Sliding in a 9.4 x 20.4 mm channel, this insulating cage brings two copper bridges onto fixed contacts; a 4 mm pin, our datum, drives it through a link 12.2 mm wide with ends of 4.3 mm radius. The bridges lie side by side at 4.2 mm pitch, each 4 mm wide and 6 high, undersides 14.5 mm above the pin, on springs 4 mm across (0.7 wire), 8.2 long at rest and 4.4 apart; over them goes an iron U, 15.6 wide, 9 thick, from 16.0 to 23.8 mm, with a slot 8.6 wide and 4.5 deep. The roof is 26.5 mm above the pin at full stroke, a welded contact can pull with 2.3 kN, a 0.5 mm free run of the pin should break light welds, the link's side thrust must go to the housing, whose 4.7 mm wide tracks guide the pin's ends, and 160,000 are needed yearly.

It must slide freely beside live copper, so PBT-GF30 V0 suits: it hardly swells in damp air, and the channel leaves 0.2 mm a side. It is injection moulded round the iron U, which needs no other fixing.

The body is 20 x 9 mm and ends 26.2 mm above the pin. Springs stand on a seat at 6.3 mm, centred by 2.4 mm pegs. The window above is 14.6 mm wide round the springs and 9.2 mm wide higher up, past the bridges.

Two 3.7 mm legs straddle the link. Their eyes are oval. The 4.5 mm height gives the pin its 0.5 mm run; the 5.2 mm length lets side thrust pass to the housing.

A weld's 2.3 kN gives 2300 / 27 = 85 MPa beside the eyes. The 2.4 mm bar over the iron sees 2300 / (2 x 2.4 x 9) = 53 MPa in shear. The eyes stay below the material's strength of about 130 MPa; the bar has little margin in shear and needs a pull test.

The model, in CadQuery:

```python
"""Carrier. A cage for two bridges and their springs, moulded over the yoke; the link's pin is at the origin, Y points to the fixed contacts and Z runs along the bridges."""

from math import asin, cos, degrees, radians, sin
import cadquery as cq

DRAFT = 1
CONTACT_Y = 51
BRIDGE_H = 6
BRIDGE_RISE = 3
YOKE_W, YOKE_SLOT, YOKE_BACK, YOKE_LEG = 15.6, 8.6, 3.3, 4.5
TIP_T = 0.8
CRANK_R, LINK_L = 12.5, 15.5
OVER_CENTRE = 10  # past its dead centre the contact springs hold the crank on the ON stop
PIN_D = 4
LINK_W = 8.6
LINK_T = 12.2
TRACK = 4.7
CARRIER_W, CARRIER_T, CARRIER_EYE, CARRIER_SEAT, CARRIER_BAR = 20, 9, 6, 6.3, 2.4
OVERTRAVEL, BLOW = 1.8, 0.5
CONTACT_WIRE, CONTACT_COIL_D, CONTACT_SPRING_PITCH = 0.7, 4, 4.4
LEAN_ON = degrees(asin(CRANK_R * sin(radians(OVER_CENTRE)) / LINK_L))
CARRIER_ON = CRANK_R * cos(radians(OVER_CENTRE)) + LINK_L * cos(radians(LEAN_ON))
CONTACT_SPRING_L = round(CONTACT_Y - 2 * TIP_T - BRIDGE_RISE - BRIDGE_H + OVERTRAVEL - CARRIER_ON - CARRIER_SEAT, 2)
BRIDGE_AT = CARRIER_SEAT + CONTACT_SPRING_L  # above the carrier's pin
YOKE_AT = BRIDGE_AT + BRIDGE_H


def span(x0, x1, y0, y1):
    """A rectangle between four sizes."""
    return cq.Sketch().push([((x0 + x1) / 2, (y0 + y1) / 2)]).rect(x1 - x0, y1 - y0).reset()


def make_yoke():
    """Soft iron over the bridges. A short-circuit current draws them into its slot, and so onto the fixed contacts."""
    outline = span(-YOKE_W / 2, YOKE_W / 2, YOKE_AT - YOKE_LEG, YOKE_AT + YOKE_BACK).vertices().fillet(0.8)
    slot = (
        cq.Workplane("XY")
        .placeSketch(span(-YOKE_SLOT / 2, YOKE_SLOT / 2, 0, YOKE_AT))
        .extrude(CARRIER_T, both=True)
    )
    return cq.Workplane("XY").placeSketch(outline).extrude(CARRIER_T / 2, both=True).cut(slot)


def carrier_eyes():
    """Oval, so that the link's side thrust goes to the pin's track; on opening the pin takes a run, and its blow breaks a light weld."""
    return cq.Workplane("YZ").slot2D(TRACK + BLOW, PIN_D + BLOW, 90).extrude(CARRIER_W, both=True)


ledge = YOKE_AT - YOKE_LEG
side, top = CARRIER_W / 2, YOKE_AT + YOKE_BACK + CARRIER_BAR
gap, gap_top = LINK_T / 2 + 0.2, (LINK_W + BLOW) / 2 + 0.15
outline = (
    cq.Sketch()
    .polygon([
        (-side, -CARRIER_EYE),
        (-gap, -CARRIER_EYE),
        (-gap, gap_top),
        (gap, gap_top),
        (gap, -CARRIER_EYE),
        (side, -CARRIER_EYE),
        (side, top),
        (-side, top),
        (-side, -CARRIER_EYE),
    ])
    .vertices()
    .fillet(0.6)
)

# the window widens from the middle plane toward both faces
pocket = (
    cq.Workplane("XY")
    .placeSketch(span(0.5 - YOKE_W / 2, YOKE_W / 2 - 0.5, CARRIER_SEAT, ledge - 2).vertices().fillet(0.8))
    .extrude(CARRIER_T, taper=-0.6)
)
channel = (
    cq.Workplane("XY")
    .placeSketch(span(-YOKE_SLOT / 2 - 0.3, YOKE_SLOT / 2 + 0.3, CARRIER_SEAT + 3, YOKE_AT + 1))
    .extrude(CARRIER_T, taper=-0.6)
)

# pegs for the springs
pegs = (
    cq.Workplane("ZX", origin=(0, CARRIER_SEAT - 1, 0))
    .rarray(1, CONTACT_SPRING_PITCH, 1, 2)
    .circle((CONTACT_COIL_D - 2 * CONTACT_WIRE - 0.2) / 2)
    .extrude(1 + 1.2, taper=DRAFT)
)

carrier = (
    cq.Workplane("XY")
    .placeSketch(outline)
    .extrude(CARRIER_T / 2, taper=DRAFT)
    .cut(pocket)
    .cut(channel)
    .mirror("XY", union=True)
    .cut(make_yoke())
    .union(pegs)
    .cut(carrier_eyes())
)

result = carrier
```
